Guide rollers on a rail carriage each turn on a fixed vertical pin that hangs from an aluminium block. Design the pin.

Heights are from the roller's lower face.
- The roller is 40 mm tall and has two 688 bearings (8 × 16 × 5, inner ring 10.6 mm outside), one flush with each end and a spacer between.
- The block's underside is at 45 mm. It has a reamed 8 mm hole with room for 14 mm of pin.
- Side load: 300 N, which can all fall on the lowest tread, at 10 mm.
- The roller must come off downward for new bearings while the pin stays in place.

Surroundings are humid, with spray. Yearly need: 80.

The pin is a cantilever. With 300 N at the lowest tread, 35 mm from the block, it sees 10.5 N m, and an 8 mm section then carries about 209 MPa. Mild steel would be close to yield, so I use heat-treated 42CrMo4, turned, ground and blackened. Blackening alone doesn't keep rust off in spray, and rust could seize the bearings on the pin. So the pin is oiled after blackening, and its journal is greased each time a roller goes on.

The upper 14 mm is 8.03 mm across and is pressed into the block. A collar 5 mm long seats against the block and sets the roller's height. At 10.5 mm across, it touches only the bearing's inner ring. Below it runs the journal for both bearings. At a full 8.00 mm it could be 0.008 mm too big for a bearing, whose bore may be as small as 7.992 mm, and the roller would then not slide off. So the journal is ground to 7.980 to 7.990 mm, which leaves 0.002 to 0.020 mm of clearance. Both bearings must also pass over the pin's end below the clip, so it is ground to the same size. The model has the middle of that range, 7.985 mm.

A groove 6 mm across and 0.9 mm wide takes a standard 0.7 mm clip. It starts 0.1 mm under the lower bearing, which leaves 0.3 mm of play in all. With the journal and the pin's end ground to that smaller size, pulling the clip frees the roller. The pin ends 2.5 mm past the groove, which leaves a solid shoulder behind the clip.

The model, in FreeCAD:

```python
"""Roller pin."""

import FreeCAD as App
import Part
from FreeCAD import Vector

RAIL_TOP = 150
WHEEL_D = 50
AXLE_Z = RAIL_TOP + WHEEL_D / 2
CHEEK_FOOT = -23
ROLLER_PIN_IN = 14
ROLLER_H = 40
ROLLER_Z = 107
PRESS = 0.03
JOURNAL_D = 7.985  # ground to 7.980 to 7.990, so that both bearings slide off


def half_section(corners):
    """The section of a turned piece, from (radius, z) corners."""
    points = [Vector(x, 0, z) for x, z in corners]
    return Part.Face(Part.makePolygon(points + points[:1]))


def turned(corners):
    return half_section(corners).revolve(Vector(0, 0, 0), Vector(0, 0, 1), 360)


CLIP_GROOVE = (6, 0.9, 0.1)  # DIN 6799: across, wide, play
journal = ROLLER_H
collar = AXLE_Z + CHEEK_FOOT - ROLLER_Z - ROLLER_H
shank = ROLLER_PIN_IN

groove, width, play = CLIP_GROOVE
end, top = -play - width - 2.5, journal + collar + shank
r = JOURNAL_D / 2

result = turned([(0, end), (r - 0.4, end), (r, end + 0.4), (r, -play - width), (groove / 2, -play - width),
                 (groove / 2, -play), (r, -play), (r, journal), (5.25, journal),
                 (5.25, journal + collar), (4 + PRESS / 2, journal + collar),
                 (4 + PRESS / 2, top - 0.5), (4 + PRESS / 2 - 0.5, top), (0, top)])
Part.show(result)
```
